Wanted: the stand for the restrike post of a large stamping die. The restrike sets a shell's final form and is the hardest blow in the tool. x runs across the die and y along the feed, from the station's centre.

- The post's base covers x -170 to 205 and y ±90. It must lie 100 mm above the deck.
- Steels of the upper half bottom on the stand beside the post, from y 110 to 138 on both sides, at the height of the post's base.
- Each blow is 1,000 kN. At worst, all of it lands on those two strips.
- The post's forming face must stay free of screws. Post and stand are joined on the bench and lowered in together.
- An 8 mm vent for the air and oil caught under the shell runs down through the post, and opens in its base at x 18, y 0. It needs a way out.
- Available space: x ±230, y -165 to 190. Oil fittings of the station before stand beyond y -165.
- The tool runs in oil, at 12 or more strokes a minute.
- One stand a year.

One solid block, 375 x 276 x 100 mm, carries both the post and the upper steels. It runs out 48 mm beyond the post on each side, at full height, and these ledges are the stops.

The material is C45, milled and ground. The post's base sits still and needs no hard seat, but the ledges are struck at every stroke. They alone are induction hardened, from y 110 outward. If they took all 1,000 kN, their 18,000 mm², without the holes, would see about 56 MPa.

Four M12 screws come up from below into the post, so its forming face stays whole, and two 12 mm dowels locate it. Since the post then hides the middle of the block, the eight M12 screws into the deck stand in the ledges. Their heads lie 6 mm under the surface, where the upper steels cannot hit them. Two more dowels fix the position, and an M12 thread in each ledge takes an eye bolt.

The post's vent opens on the block at x 18, y 0. A solid top would close it there, and the vent would fill with oil and stop working. So an 8 mm hole leads from there down to 50 mm above the deck, and a 10 mm hole at that height leads out through the side face at y 138, away from the oil fittings. The second hole is wider and runs 6 mm past the vent's axis, so that the two meet even if the long drill wanders a little.

CAD program (CadQuery, mm):

```python
"""Restrike riser."""

import cadquery as cq

PITCH, CLEAR, BORE, TAP_DRILL = 1.75, 13.5, 20, 10.2  # M12
DOWEL = 12
SMALL_EYE = 12
SIDES = (1, -1)


def corners(xs, y):
    return [(x, side * y) for x in xs for side in SIDES]


RISER_H, RISER_R = 100, 8
SHELL_LEFT, SHELL_RIGHT = -170, 205
LEDGE_Y = 138
LEDGE_SCREW_Y = 122
RISER_SEAT = 82
RISER_SCREWS = corners([-150, -40, 70, 180], LEDGE_SCREW_Y)
RISER_DOWELS = [(150, -LEDGE_SCREW_Y), (-120, LEDGE_SCREW_Y)]
FORM_DOWELS = [(-125, 0), (178, 0)]
UNDER_SEAT = 78
UNDER_SCREWS = corners([-140, 175], 45)  # from below, into threads that are cut before hardening
EYES = corners([15], LEDGE_SCREW_Y)
VENT_X, VENT_Z, VENT_D = 18, 50, 8  # goes on from the post's vent
VENT_OUT_D, VENT_OUT_DEPTH = 10, LEDGE_Y + 6  # wider and past the vent's axis, so that the two surely meet

# Threaded two pitches deeper than the screw goes, drilled three pitches deeper again.
EYE_ENGAGED = 1.5 * SMALL_EYE
EYE_THREAD_DEPTH = EYE_ENGAGED + 2 * PITCH
EYE_DRILL_DEPTH = EYE_ENGAGED + 5 * PITCH

riser = (
    cq.Workplane("XY")
    .center((SHELL_LEFT + SHELL_RIGHT) / 2, 0)
    .rect(SHELL_RIGHT - SHELL_LEFT, 2 * LEDGE_Y)
    .extrude(RISER_H)
    .edges("|Z")
    .fillet(RISER_R)
)

# Counterbored screw holes and reamed dowel holes, then the eye holes
riser = (
    riser.faces(">Z")
    .workplane(origin=(0, 0, 0))
    .pushPoints(RISER_SCREWS)
    .cboreHole(CLEAR, BORE, RISER_H - RISER_SEAT)
    .pushPoints(RISER_DOWELS + FORM_DOWELS)
    .hole(DOWEL)
    .pushPoints(EYES)
    .hole(SMALL_EYE, EYE_THREAD_DEPTH)
    .pushPoints(EYES)
    .hole(TAP_DRILL, EYE_DRILL_DEPTH)
)

# The vent's way down into the block, and out through its side
riser = riser.faces(">Z").workplane(origin=(VENT_X, 0, 0)).hole(VENT_D, RISER_H - VENT_Z)
riser = riser.faces(">Y").workplane(origin=(VENT_X, 0, VENT_Z)).hole(VENT_OUT_D, VENT_OUT_DEPTH)

# Screw holes on the face that looks down
result = (
    riser.faces("<Z")
    .workplane(origin=(0, 0, 0))
    .pushPoints(UNDER_SCREWS)
    .cboreHole(CLEAR, BORE, RISER_H - UNDER_SEAT)
)
```
